Where the pinion of an air actuator comes out of the housing's top, a retaining clip and a washer, up to 26 mm across and 2.3 mm high, need a cover against dirt and hose water that turns with the pinion and never rubs on the housing. Above that top, the pinion is 15.7 mm in diameter, with two flats 12 mm apart from 10 mm up to its end at 20 mm; a 10 mm signal shaft comes down from above into a slot across that end, which has to stay open. A bracket and its bolts leave room 50 mm in diameter and 24 mm high; there is no load beyond the cover's own grip, and the yearly number is 5,000.

The signal shaft needs the middle of the pinion's end, so no screw can hold this cover. It is pressed onto the flats instead, as one ABS injection moulding.

- **Bell:** 40 mm across with 2 mm walls. Its skirt hangs 9 mm below the flats' shoulder, which covers the clip and leaves 1 mm over the housing.
- **Hub:** 19 mm across, standing on the shoulder, so its height sets itself. Its hole goes right through, and the pinion's end stands 0.5 mm above the cap.
- **Grip:** the hole is 16 mm with flats 12.3 mm apart, loose on the pinion. Eight small ribs, four on the flats and four on the round, reach up to 0.15 mm into the pinion's outline and are crushed as the cap goes on. They take up the scatter of moulding, where a plain tight hole could split the hub.
- **Draft:** 1° on the bell, so it leaves the mould.

CAD program (FreeCAD, mm):

```python
"""Pinion cap. From the shoulder of the pinion's flats."""

import FreeCAD as App
import Part
from FreeCAD import Vector
from math import acos, asin, cos, pi, radians, sin, sqrt, tan

GUIDED = 0.3
CRUSH = 0.15

JOURNAL_D = 16
FLATS = 12
FLATS_L = 10


def boss(d, height, draft, z=0):
    return Part.makeCone(d / 2, d / 2 - height * tan(radians(draft)), height, Vector(0, 0, z))


def double_d(d, across, grow, z):
    r, y = d / 2 + grow, across / 2 + grow
    rib_r = rib - grow

    def polar(radius, angle):
        return radius * cos(angle), radius * sin(angle)

    corner = asin(y / r)
    t = pi / 8
    a = acos((r**2 + reach**2 - rib_r**2) / (2 * r * reach))
    rib_y = FLATS / 2 + rib - CRUSH
    w = sqrt(rib_r**2 - (rib_y - y) ** 2)

    # one round side and one flat; two points make a line, three an arc
    half = [
        (polar(r, -corner), polar(r, -(corner + t + a) / 2), polar(r, -t - a)),
        (polar(r, -t - a), polar(reach - rib_r, -t), polar(r, -t + a)),  # crush ribs
        (polar(r, -t + a), (r, 0), polar(r, t - a)),
        (polar(r, t - a), polar(reach - rib_r, t), polar(r, t + a)),
        (polar(r, t + a), polar(r, (corner + t + a) / 2), polar(r, corner)),
        (polar(r, corner), (2.5 + w, y)),
        ((2.5 + w, y), (2.5, rib_y - rib_r), (2.5 - w, y)),
        ((2.5 - w, y), (-2.5 + w, y)),
        ((-2.5 + w, y), (-2.5, rib_y - rib_r), (-2.5 - w, y)),
        ((-2.5 - w, y), polar(r, pi - corner)),
    ]
    edges = []
    for side in (1, -1):
        for points in half:
            points = [Vector(side * px, side * py, z) for px, py in points]
            curve = Part.Arc(*points) if len(points) == 3 else Part.LineSegment(*points)
            edges.append(curve.toShape())
    return Part.Wire(edges)


top, skirt, rib = FLATS_L - 0.5, 9, 0.8
reach = (JOURNAL_D - GUIDED) / 2 + rib - CRUSH

cap = boss(40, skirt + top, 1, -skirt)
cap = cap.makeFillet(2, [e for e in cap.Edges if e.CenterOfMass.z > top - 0.01])
cap = cap.cut(boss(36, skirt + top - 2, 1, -skirt))
cap = cap.fuse(boss(JOURNAL_D + 3, top - 1, -1)).removeSplitter()

bore = Part.makeLoft(
    [
        double_d(JOURNAL_D, FLATS + GUIDED, 0, top),
        double_d(JOURNAL_D, FLATS + GUIDED, top * tan(radians(0.5)), 0),
    ],
    True,
    True,
)

result = cap.cut(bore)
Part.show(result)
```
